One jaw of an electric gripper is drawn along by this nut. All sizes are from its centre, on the screw's axis.
- Screw: stainless steel, left-hand, lead 2, outside 8, core 6.3, pitch diameter 7.3, flanks at 15°.
- A steel fork, 7 thick along the screw and 16 wide, comes down over the nut. Its throat is 11.15 wide and it must take the force both ways and stop the nut turning.
- Screw and fork may be slightly out of line; the nut must not bind.
- Between screw and fork, at most 0.1 mm may be lost on reversal.
- The other jaw's nut comes to 15 mm, centre to centre. The chamber is 18 wide.
- 70 N peak, 190 N at stall, up to 2,400 rpm unloaded.
- Greased, dry rooms, 1,200 a year.

Phosphor bronze runs well on a greased stainless screw, so I turn the nut from bar in that and mill its flats. It is 12 long and 13 in diameter, which leaves 3 mm to the other nut.

About five turns carry the load: 70 / (π x 7.3 x 0.7 x 5) = 0.9 MPa, which is low enough for long wear.

The two flats are 11 apart and only 7.03 long, so a shoulder 2.5 thick remains at each end. The fork pushes on these shoulders. Across the flats the nut has 0.15 of float and finds the screw's line by itself.

Lost motion adds up to 0.03 in the thread, 0.03 at the shoulders and 0.014 because the nut can turn 2.5° in the fork: 0.074 in all. The distance between the shoulders is held to ±0.012, like the fork's thickness, so the sum stays under 0.1. Both bore ends are countersunk to start the screw.

The part in build123d (millimetres):

```python
"""Left nut."""

import math
from build123d import *

COVER_X = 5
LEAD = 2
PITCH_D = 7.3
FLANK = 15
BACKLASH = 0.03
NUT_BORE, NUT_ROOT, NUT_SINK, NUT_D, NUT_L, NUT_FLATS = 6.6, 8.3, 1, 13, 12, 11
NUT_X = {"left": COVER_X - 28, "right": COVER_X + 28}  # when open
END_BREAK = 0.4
FORK_T = 7
FORK_PLAY = 0.03
DOWN = (Align.CENTER, Align.CENTER, Align.MAX)


def under_face(z):
    return Plane((0, 0, z), x_dir=(1, 0, 0), z_dir=(0, 0, -1))


def bore(d, depth, lead_in=0):
    """A hole down from each of the present locations."""
    Cylinder(d / 2, depth, align=DOWN, mode=Mode.SUBTRACT)
    if lead_in:
        Cone(d / 2, d / 2 + lead_in, lead_in, align=DOWN, mode=Mode.SUBTRACT)


def groove_width(d, inside):
    """Of the screw's or a nut's groove at the diameter d; at the pitch diameter it leaves the backlash."""
    return (LEAD + BACKLASH) / 2 + (PITCH_D - d if inside else d - PITCH_D) * math.tan(math.radians(FLANK))


def groove_turn(root, mouth, hand):
    """One turn of a thread's groove, from z = 0 at +x."""
    half = [groove_width(d, root > mouth) / 2 for d in (root, mouth)]
    with BuildPart() as turn:
        with BuildLine():
            Helix(LEAD, LEAD, PITCH_D / 2, lefthand=hand < 0)
        with BuildSketch(Plane.XZ):
            Polygon((root / 2, -half[0]), (mouth / 2, -half[1]), (mouth / 2, half[1]), (root / 2, half[0]), align=None)
        sweep(is_frenet=True)
    return turn.part


def nut_phase(side):
    """Where the nut's groove crosses +x: on a ridge of the screw, with the jaws open."""
    return (COVER_X + LEAD / 2 - NUT_X[side]) % LEAD


side = "left"
hand = -1

with BuildPart() as piece:
    Cylinder(NUT_D / 2, NUT_L)
    chamfer(piece.edges().filter_by(GeomType.CIRCLE), END_BREAK)
    with Locations((0, 0, NUT_L / 2), under_face(-NUT_L / 2)):
        bore(NUT_BORE, NUT_L, NUT_SINK)
    with GridLocations(0, NUT_FLATS + NUT_D, 1, 2):
        Box(NUT_D, NUT_D, FORK_T + FORK_PLAY, mode=Mode.SUBTRACT)
    turn = groove_turn(NUT_ROOT, NUT_BORE - 0.2, hand)
    for k in range(-NUT_L // (2 * LEAD) - 2, NUT_L // (2 * LEAD) + 1):
        with Locations((0, 0, nut_phase(side) + k * LEAD)):
            add(turn, mode=Mode.SUBTRACT)

result = piece.part
```
